A homogenizer's motor unit ends in a threaded plastic nose, and its steel probe screws off by hand for cleaning. This part joins the two and stays on the motor unit. Distances run forward from the nose's shoulder.

- Nose: a 19.9 mm register over the first 3 mm, then a male M19 x 2 thread from 3.5 to 11 mm.
- Probe: its 24 mm hub seats at 50 mm. From there a male M18 x 1 thread reaches 7 mm back inside, followed by a 16.95 mm spigot up to 12 mm.
- Between them a 14 mm nut spins at 35,000 rpm, from 14.5 to 27 mm.
- The drive's coupling accepts 0.5 mm between the axes of motor and probe.
- The probe may be pushed sideways with 10 N at 171 mm.
- Hand tightening reaches 1.5 N·m.
- It is wiped with 70% ethanol and may be splashed, but is not steamed.
- We make 5,000 a year.

Threads hold, but they centre poorly, so each joint gets a plain fit beside its thread. At the nose a 20 mm counterbore goes over the 19.9 mm register. At the probe a 17 mm bore takes the 16.95 mm spigot. Together they let the axes shift by at most 0.05 + 0.025 = 0.075 mm, well inside the coupling's 0.5 mm.

The same 17 mm bore runs on between the threads. It is close to the core size of both, and it clears the spinning nut by 1.5 mm all round.

The outside is 24 mm, flush with the hub. Chamfers apart, the wall is thinnest at the register, at 2 mm. There the side load gives 10 × 171 = 1,710 N·mm on a section modulus of 703 mm³, or 2.4 MPa.

It is turned from 304 bar and polished. This grade stands ethanol and splashes, and the part is neither dipped nor steamed. Thread and shoulder at each end are cut in one chucking, so that the probe seats square.

The part in build123d (millimetres):

```python
"""Adapter. z = 0 is the probe's end, and z = 50 meets the nose's shoulder, from which the brief measures."""

from build123d import *

TALL = 30
NOSE_D = 19
NOSE_L = 11
REGISTER_D = 20
REGISTER_L = 3
COLLAR_D = 24
ADAPTER_L = 50
ADAPTER_BORE = 17
HUB_THREAD = 18
HUB_THREAD_L = 7
ADAPTER = [(COLLAR_D - 0.6, 0), (COLLAR_D, 0.3), (COLLAR_D, ADAPTER_L - 0.3), (COLLAR_D - 0.6, ADAPTER_L)]
ADAPTER_STEP = ADAPTER_L - REGISTER_L - 1
ADAPTER_MOUTH = [(REGISTER_D, ADAPTER_STEP), (REGISTER_D, ADAPTER_L - 0.5), (REGISTER_D + 0.6, ADAPTER_L)]


def turned(outside, inside=None, grooves=()):
    """A round piece about z from its outlines, less its grooves."""
    inside = inside or [(0, outside[0][1]), (0, outside[-1][1])]
    with BuildPart() as piece:
        with BuildSketch(Plane.XZ):
            Polygon(*[(d / 2, z) for d, z in outside + inside[::-1]], align=None)
            for d, z, width in grooves:
                with Locations((d / 2, z)):
                    Rectangle(TALL, width, align=Align.MIN, mode=Mode.SUBTRACT)
        revolve(axis=Axis.Z)
    return piece.part


hub, nose = HUB_THREAD_L + 0.5, ADAPTER_L - NOSE_L - 1

result = turned(ADAPTER, [(HUB_THREAD, 0), (HUB_THREAD, hub), (ADAPTER_BORE, hub), (ADAPTER_BORE, nose), (NOSE_D, nose), (NOSE_D, ADAPTER_STEP), *ADAPTER_MOUTH])
```
